Behind the top of a microscope stand's console, the open end of the column and some wiring need a cover, 300 a year, which gets wiped with disinfectant and knocked by passing staff. The datum is the middle of the chassis's top rear edge: the chassis is 417 mm wide with a flat shelf reaching 105 mm forward, the column's top is 121 mm below and reaches 80 mm back, and a swinging link passes 158 mm back. A 7 kg screen on a post stands on the shelf, 2 mm left and 32 mm forward, with four M4 screws on a 48 × 24 mm pattern into the shelf and its leads in a 24 mm bushing at the centre; the left side takes a 22 mm stop button 56 mm back and 61 mm down, backed by a bracket that takes its blows, and the right side a 12 mm lead bushing 40 mm back and 91 mm down.

This is a box open at the bottom and toward the chassis, with all its holes in flat faces, so one blank of 1.5 mm DC01 steel is cut by laser, folded and powder coated. It needs no tool of its own.

The top runs forward over the whole shelf as a tongue. The screen post clamps it there, so the post's four screws also hold the hood, and the screen's weight goes straight through the sheet into the shelf. The back wall stands 112 mm behind the chassis. That covers the column with 30 mm to spare and leaves 46 mm to the swinging link.

Sides and back come down 116 mm below the shelf and end 5 mm above the column's top. The sides stop short of the back wall, which leaves the corners open for folding. The button's hole is 22.3 mm, and its nut clamps the side to the bracket behind, so the thin sheet doesn't take the blow alone.

The model, in FreeCAD:

```python
"""Console hood. x runs to the right, y to the back and z up from the floor; the brief's datum lies at (-96, -120, 1211)."""

import math
import FreeCAD as App
import Part
from FreeCAD import Vector

CLEAR = {2: 2.4, 2.5: 2.9, 3: 3.4, 4: 4.5, 5: 5.5, 6: 6.6, 8: 9, 10: 11}
AXIS_2 = (27, 100, 1003)  # the column's place is worked out from this point
PIVOT_SEAT = -110
COLUMN_D = 80
COLUMN_BACK = AXIS_2[1] - 30 + PIVOT_SEAT
CONSOLE_BACK = COLUMN_BACK - COLUMN_D
CONSOLE_X = -96
CHASSIS_HALF = 208.4
CHASSIS_TOP = 1211
CHASSIS_SHELF = 105
SHEET = 1.52
BUSHING_D = 24
SMALL_BUSHING_D = 12
HOOD_BACK, HOOD_LOW = -8, 1095
SCREEN_POST = (-98, -152)


def grid(dx, dy, centre=(0, 0)):
    return [(centre[0] + i * dx / 2, centre[1] + j * dy / 2) for i in (-1, 1) for j in (-1, 1)]


def rounded(corners):
    """The face inside corners (point, radius), all rounded corners being square."""
    points = [c[0] for c in corners]
    bends = []
    for k, (p, r) in enumerate(corners):
        a = (p - points[k - 1]).normalize()
        b = (points[(k + 1) % len(points)] - p).normalize()
        bends.append((p - a * r, p + (b - a) * (r * (1 - math.sqrt(0.5))), p + b * r, r))
    edges = []
    for (start, middle, end, r), following in zip(bends, bends[1:] + bends[:1]):
        if r:
            edges.append(Part.Arc(start, middle, end).toShape())
        edges.append(Part.LineSegment(end, following[0]).toShape())
    return Part.Face(Part.Wire(edges))


def drilled(shape, places, out, d):
    """Holes through the sheet whose outer face looks along out."""
    holes = [Part.makeCylinder(d / 2, 3 * SHEET, p + out * SHEET, out * -1) for p in places]
    return shape.cut(holes)


COLUMN_AT = (AXIS_2[0], COLUMN_BACK - COLUMN_D / 2)


def folded(legs, t, along):
    """A strip of sheet, bent square at a radius of one thickness; legs are the corners of its outer face."""
    points = [Vector(*p) for p in legs]
    ways = [(b - a).normalize() for a, b in zip(points, points[1:])]
    inner = [points[0] + ways[1] * t]
    inner += [p + (b - a) * t for p, a, b in zip(points[1:], ways, ways[1:])]
    inner.append(points[-1] - ways[-2] * t)

    def bent(k, r):
        return r if 0 < k < len(points) - 1 else 0

    outside = [(p, bent(k, 2 * t)) for k, p in enumerate(points)]
    inside = [(p, bent(k, t)) for k, p in enumerate(inner)]
    return rounded(outside + inside[::-1]).extrude(along)


BLOWER_LEAD = (82, 1120)
STOP_AT, STOP_D = (COLUMN_AT[1] + 16, 1150), 22  # on the hood's left side
POST_GRID = (48, 24)
POST_SCREWS = grid(*POST_GRID, SCREEN_POST)
POST_Z = CHASSIS_TOP + SHEET


def make_console_hood():
    left, right, gap = CONSOLE_X - CHASSIS_HALF, CONSOLE_X + CHASSIS_HALF, 2 * SHEET + 1
    y = HOOD_BACK - gap
    sides = folded(
        ((right, y, HOOD_LOW), (right, y, POST_Z), (left, y, POST_Z), (left, y, HOOD_LOW)),
        SHEET,
        Vector(0, CONSOLE_BACK + 1 - y, 0),
    )
    x = left + 2 * gap
    back = folded(
        ((x, HOOD_BACK, HOOD_LOW), (x, HOOD_BACK, POST_Z), (x, CONSOLE_BACK - CHASSIS_SHELF, POST_Z)),
        SHEET,
        Vector(right - 2 * gap - x, 0, 0),
    )
    hood = sides.fuse(back).removeSplitter()
    hood = drilled(hood, [Vector(*p, POST_Z) for p in POST_SCREWS], Vector(0, 0, 1), CLEAR[4])
    hood = drilled(hood, [Vector(*SCREEN_POST, POST_Z)], Vector(0, 0, 1), BUSHING_D)
    hood = drilled(hood, [Vector(right, COLUMN_AT[1], BLOWER_LEAD[1])], Vector(1, 0, 0), SMALL_BUSHING_D)
    hood = drilled(hood, [Vector(left, *STOP_AT)], Vector(-1, 0, 0), STOP_D + 0.3)
    return hood


result = make_console_hood()
Part.show(result)
```
